This gear turns the hollow input of a robot's base reducer. Heights count from the input's flange face.

- Input: flange 148 mm across with a 100 mm spigot, 4 mm high, and six M6 threads on a 136 mm circle.
- Pinion: 22 teeth, module 2.5, 125 mm off the axis, its teeth from 2 to 26 mm up.
- Bearing: 90 x 115 x 13 mm, from 31 to 44 mm up. It is pressed on to the gear on the bench, before the gear is bolted down.
- Housing: a boss round the bearing, 134 mm across, comes down to 29 mm.
- A fixed pipe, 80 mm outside, passes through the middle and must not be touched.

The gear carries 35 N m in steady work and 118 N m at peak, at up to 1,000 rpm, in grease. We build 1,500 robots a year with one each.

The centre distance fixes the teeth: 2 x 125 / 2.5 - 22 = 78, so the gear is 200 mm over its tips. The face is 20 mm wide, inside the pinion's 24, so a small error in height loses no contact. At peak the tooth force is 118 / 0.0975 = 1.2 kN, or roughly 55 MPa in bending. Wear at 1,000 rpm matters more, so it is 16MnCr5, turned, hobbed and case-hardened, with pilot and bearing seat ground.

The bearing is already on when the screws go in. Their heads sit in counterbores on the 136 mm circle, whose inner edges lie at 62.5 mm radius, outside the bearing's 57.5, so a driver reaches them.

A 97 mm shoulder locates the bearing on its 90 mm seat. The bore is 82 mm, which leaves 1 mm round the pipe and a 4 mm wall under the bearing.

The recess for the input's spigot is 4.5 mm deep, 0.5 mm more than the spigot's height, so that the flange alone seats. A recess of just 4 mm leaves no gap: the spigot's end can touch the floor before the flange faces meet, and the gear then sits untrue.

The model, in CadQuery:

```python
"""Centre gear. Its z points up and counts from the underside of the robot's base: the input's flange face lies at z = 295."""

import math
import cadquery as cq

LEAD_IN = 0.5  # chamfer on bores, spigots and shaft ends
CLEARANCE, COUNTERBORE = 6.6, 11  # for M6

MODULE, COUNT, BACKLASH = 2.5, 78, 0.15
START, TEETH_LOW, TEETH_HIGH = 295, 299, 319
CENTRE_BEARING_Z = 326
END = CENTRE_BEARING_Z + 13
CENTRE_FLANGE = 148
SCREW_CIRCLE, SCREW_SEAT = 136, 308  # a driver reaches them past the bearing
RECESS, RECESS_END = 100, 299.5  # the recess stays clear of the spigot's end at 299, so that the flange alone seats
BORE = 82


def flank():
    """(radius, angle from the tooth's middle) up one flank: the root's rounding, then the involute."""
    m, pressure = MODULE, math.radians(20)
    pitch = m * COUNT / 2
    base, root = pitch * math.cos(pressure), pitch - 1.25 * m

    def half(r):
        roll = math.acos(min(1, base / r))
        return (math.pi * m / 2 - BACKLASH) / (2 * pitch) + math.tan(pressure) - pressure - math.tan(roll) + roll

    foot = root + 0.3 * m
    return [(root, half(foot) + 0.19 * m / root), *[(r, half(r)) for r in (foot, pitch, pitch + m)]]


def toothed(sketch):
    """Draws a gear's outline, with a tooth on +x."""
    step, up = 2 * math.pi / COUNT, flank()
    corners = [*[(r, -t) for r, t in up], *up[::-1], (up[0][0], step - up[0][1])]
    for k in range(COUNT):
        a, b, c, d, e, f, g, h, i = [(r * math.cos(k * step + t), r * math.sin(k * step + t)) for r, t in corners]
        if k == 0:
            sketch = sketch.moveTo(*a)
        sketch = sketch.lineTo(*b).threePointArc(c, d).lineTo(*e).threePointArc(f, g).lineTo(*h).lineTo(*i)
    return sketch.close()


# (diameter, z) up the outside, then down the inside
profile = [
    (CENTRE_FLANGE - 2 * LEAD_IN, START),
    (CENTRE_FLANGE, START + LEAD_IN),
    (CENTRE_FLANGE, TEETH_LOW),
    (200 - 2 * LEAD_IN, TEETH_LOW),
    (200, TEETH_LOW + LEAD_IN),
    (200, TEETH_HIGH - LEAD_IN),
    (200 - 2 * LEAD_IN, TEETH_HIGH),
    (97, TEETH_HIGH),
    (97, CENTRE_BEARING_Z - LEAD_IN),
    (97 - 2 * LEAD_IN, CENTRE_BEARING_Z),
    (90, CENTRE_BEARING_Z),
    (90, END - LEAD_IN),
    (90 - 2 * LEAD_IN, END),
    (BORE + 2 * LEAD_IN, END),
    (BORE, END - LEAD_IN),
    (BORE, RECESS_END + LEAD_IN),
    (BORE + 2 * LEAD_IN, RECESS_END),
    (RECESS, RECESS_END),
    (RECESS, START + LEAD_IN),
    (RECESS + 2 * LEAD_IN, START),
]
blank = (
    cq.Workplane("XZ")
    .polyline([(d / 2, z) for d, z in profile])
    .close()
    .revolve(360, (0, 0, 0), (0, 1, 0))
)

gaps = toothed(
    cq.Workplane("XY", origin=(0, 0, TEETH_LOW)).circle(MODULE * (COUNT + 6) / 2)
).extrude(TEETH_HIGH - TEETH_LOW, combine=False)

result = (
    blank.cut(gaps)
    .copyWorkplane(cq.Workplane("XY", origin=(0, 0, TEETH_HIGH)))
    .polarArray(SCREW_CIRCLE / 2, 30, 360, 6)
    .cboreHole(CLEARANCE, COUNTERBORE, TEETH_HIGH - SCREW_SEAT)
)
```
